- Closes the service opening at the back of a mains-powered cleaning bath, and carries its mains inlet and cooling fan.
- Datum: the opening's centre line; heights are from the bench.
- The opening is 190 mm wide. Six M4 threads in the cabinet's wall are at x ±104, heights 55, 165 and 275 mm.
- Room on the wall: x −118, where a drain washer begins, to x 117, where the cabinet's corner begins; heights 20.4 to 287.7 mm, under a sloping eave.
- The panel must come off with the drain in place.
- C20 inlet at x −55, height 125: body 36.6 × 63.6 mm, two M3 screws 50 mm apart.
- Fan at x 47, height 84: 80 mm square, 76.4 mm bore, four 4.8 mm screws on a 71.5 mm square. It blows outward, and no finger may reach it.
- An earth lead with an M4 ring joins inside at x −11, height 185.
- Loads: 75 g each for fan and inlet, and the mains plug pushed in by hand.
- Make 300 a year.

Everything here mounts on one plane, so the panel is a flat laser-cut sheet with no bends. It is 1.2 mm 304 stainless, powder coated. Being metal, it can be earthed through a welded stud, and it is thick enough for the 0.9 mm shanks of the M3 clinch nuts that hold the inlet.

The outline is 230 × 266 mm. It laps the cabinet by 20 mm on each side of the opening, which gives the six screws solid metal. Its edge at x −115 stops 3 mm short of the drain washer, so the drain stays put when the panel comes off. Its top tucks under the eave with 0.7 mm to spare.

The fan guard is cut into the sheet itself: nine slots 4 mm wide at 7 mm pitch, too narrow for a finger. Their lengths, from 52 to 76 mm, follow the fan's round bore and give about 24 cm² of opening.

The inlet's cut-out is 37 × 64 mm, 0.2 mm clear all round. The outline's edges, and the slots' outer ones, are broken by 0.3 mm, since hands meet them.

The part in FreeCAD (millimetres):

```python
"""Rear panel. Here x is from the cabinet's middle, so the opening's centre line lies at x = 33; y is the height from the bench.
The outer face is z = 0; seen from behind the cabinet, x runs to the left."""

import FreeCAD as App
import Part
from FreeCAD import Vector

SKIN = 1.2
EDGE_BREAK = 0.3  # cut edges that a hand meets are deburred at the bench
M4 = 4.5
M5 = 5.5
CLINCH = {3: 4.2, 4: 5.4, 5: 6.4}  # holes for clinch nuts and standoffs
OPENING_X, OPENING, PANEL_LAP = 33, 190, 20  # the service opening leaves a fixed wall for the drain
PANEL_W, PANEL_H, PANEL_Z = OPENING + 2 * PANEL_LAP, 266, 21
PANEL_SCREWS = [(OPENING_X + s * (OPENING / 2 + 9), z) for s in (-1, 1) for z in (55, 165, 275)]
INLET_AT = (-22, 125)
INLET_CUT = (37, 64)
INLET_SCREWS = (-25, 25)
FAN_AT = (80, 84)
FAN_BORE = 76.4
FAN_PITCH = 71.5
FAN_SCREWS = [(FAN_AT[0] + i * FAN_PITCH / 2, FAN_AT[1] + k * FAN_PITCH / 2) for i in (-1, 1) for k in (-1, 1)]
VENT_W, VENT_PITCH = 4, 7


def holes(places, d):
    return [Part.makeCylinder(d / 2, SKIN, Vector(x, y, 0)) for x, y in places]


def rounded_plate(at, w, h, r):
    plate = Part.makeBox(w, h, SKIN, Vector(at[0] - w / 2, at[1] - h / 2, 0))
    return plate.makeFillet(r, [e for e in plate.Edges if e.BoundBox.ZLength > SKIN / 2])


def slot(at, length, width):
    x, y = at
    r = width / 2
    c = length / 2 - r
    outline = Part.Wire([
        Part.makeLine(Vector(x - c, y - r, 0), Vector(x + c, y - r, 0)),
        Part.Arc(Vector(x + c, y - r, 0), Vector(x + c + r, y, 0), Vector(x + c, y + r, 0)).toShape(),
        Part.makeLine(Vector(x + c, y + r, 0), Vector(x - c, y + r, 0)),
        Part.Arc(Vector(x - c, y + r, 0), Vector(x - c - r, y, 0), Vector(x - c, y - r, 0)).toShape(),
    ])
    return Part.Face(outline).extrude(Vector(0, 0, SKIN))


def cut_edges(face):
    """A sheet's outline and slots; round holes stay square for their screws and clinch nuts."""
    return [e for e in face.Edges if len(e.Vertexes) > 1]


cutouts = holes(PANEL_SCREWS, M4)
cutouts += holes(FAN_SCREWS, M5)
cutouts.append(rounded_plate(INLET_AT, *INLET_CUT, 2))
cutouts += holes([(INLET_AT[0] + x, INLET_AT[1]) for x in INLET_SCREWS], CLINCH[3])
for k in range(-4, 5):  # fan guard
    length = round((FAN_BORE**2 - (2 * k * VENT_PITCH) ** 2) ** 0.5)
    cutouts.append(slot((FAN_AT[0], FAN_AT[1] + k * VENT_PITCH), length, VENT_W))

panel = rounded_plate((OPENING_X, PANEL_Z + PANEL_H / 2), PANEL_W, PANEL_H, 3).cut(cutouts)

outside = min(panel.Faces, key=lambda f: f.CenterOfMass.z)
inside = max(panel.Faces, key=lambda f: f.CenterOfMass.z)
panel = panel.makeChamfer(EDGE_BREAK, cut_edges(outside) + inside.OuterWire.Edges)

result = panel
Part.show(result)
```
